A 15 W computer in a closed robot body is cooled by one small fan in the side wall. The air must pass through the processor's heat sink on its way out. Coordinates in mm: x forward, y left, z up from the floor.

1. Heat sink: 62 x 62, centre at x = -106, y = -27, from z = 70.6 to 92.6. Its fins run along y.
2. Fan: 40 square, 11 m³/h in free air, centre at x = -100, z = 104. Its inlet face is at y = -74 and draws toward -y.
3. Fan screws: M3, on a 32 mm square. Two may also hold this part; the heads of the others lie on the fan.
4. The computer board's top is at z = 67.6, with low components on it.
5. The part carries no load and should come off with the fan's side of the frame.
6. 120 a year.

Left to itself, the fan would draw air from above the fins. A hood over the sink makes one main way in: the open end at y = 4, then along the fins. If the fan gives half its free flow, 15 W warms the air by about 8 K.

The room inside is 64 wide, 1 mm clear of the sink on each side and above. From there the roof slopes up from z = 93.6 to 124, the fan's top, so the inlet is fed over its whole height. A short floor closes the gap between sink and fan. The walls end at z = 70.6, 3 mm above the board.

A 2 mm flange with a 36 mm bore lies on the fan. The fan's two lower screws hold it, and two 6.4 mm holes clear the heads of the upper ones. With walls of 1.5 mm (2.1 mm on the slope) and a sloping duct, it is sintered in PA12 and left unpainted inside the body.

CAD program (CadQuery, mm):

```python
"""Air hood. Lies over the heat sink, so that the fan draws its air along the fins; the fan's two lower screws hold it"""

import cadquery as cq

FLOOR = 21
SHEET = 2
BRIDGE_OUT = 86
FAN_X, FAN_Z, FAN_SIZE, FAN_T, FAN_PITCH, FAN_BORE = -100, 104, 40, 10, 32, 36
FAN_HOLES = [(a * FAN_PITCH / 2, b * FAN_PITCH / 2) for a in (-1, 1) for b in (-1, 1)]
HOOD_WALL, HOOD_GAP, HOOD_FLANGE, HOOD_SLOPE = 1.5, 1, 2, (-68, -46)  # slope: from y to y
PCB = 1.6
STANDOFF_H = 45
BOARD_Z = FLOOR + STANDOFF_H
COMPUTER_X = -104
COMPUTER_Y = -17
SINK_AT, SINK_SIZE, SINK_H, CHIP_H = (-2, -10), 62, 22, 3  # the processor's heat sink
CLEAR = {2: 2.4, 2.2: 2.4, 2.9: 3.3, 3: 3.4, 4: 4.5, 5: 5.5}


def across(x):
    return cq.Workplane("YZ", origin=(x, 0, 0))


x, y, low = COMPUTER_X + SINK_AT[0], COMPUTER_Y + SINK_AT[1], BOARD_Z + PCB + CHIP_H
fan, far, half = SHEET + FAN_T - BRIDGE_OUT, y + SINK_SIZE / 2, SINK_SIZE / 2 + HOOD_GAP
crown, roof, near, (brow, foot) = FAN_Z + FAN_SIZE / 2, low + SINK_H + HOOD_GAP, y - half, HOOD_SLOPE
outside = [(fan, low), (far, low), (far, roof + HOOD_WALL), (foot + HOOD_WALL, roof + HOOD_WALL), (brow + HOOD_WALL, crown + HOOD_WALL), (fan, crown + HOOD_WALL)]
room = [(fan + HOOD_FLANGE, low + HOOD_WALL), (near, low + HOOD_WALL), (near, low), (far, low), (far, roof), (foot, roof), (brow, crown), (fan + HOOD_FLANGE, crown)]

hood = (
    across(x).polyline(outside).close().extrude(half + HOOD_WALL, both=True)
    .cut(across(x).polyline(room).close().extrude(half, both=True))
)
hood = (
    hood.edges("|Y").edges("<Z")
    .filter(lambda e: abs(e.Center().x - x) < half + 0.1)
    .chamfer(0.6)
)
hood = (
    hood.copyWorkplane(cq.Workplane("XZ", origin=(FAN_X, fan, FAN_Z)))
    .pushPoints([(0, 0)]).circle(FAN_BORE / 2).cutBlind(-HOOD_FLANGE)
    .pushPoints(FAN_HOLES[::2]).circle(CLEAR[3] / 2).cutBlind(-HOOD_FLANGE)
    .pushPoints(FAN_HOLES[1::2]).circle(6.4 / 2).cutBlind(-HOOD_FLANGE)
)

result = hood
```
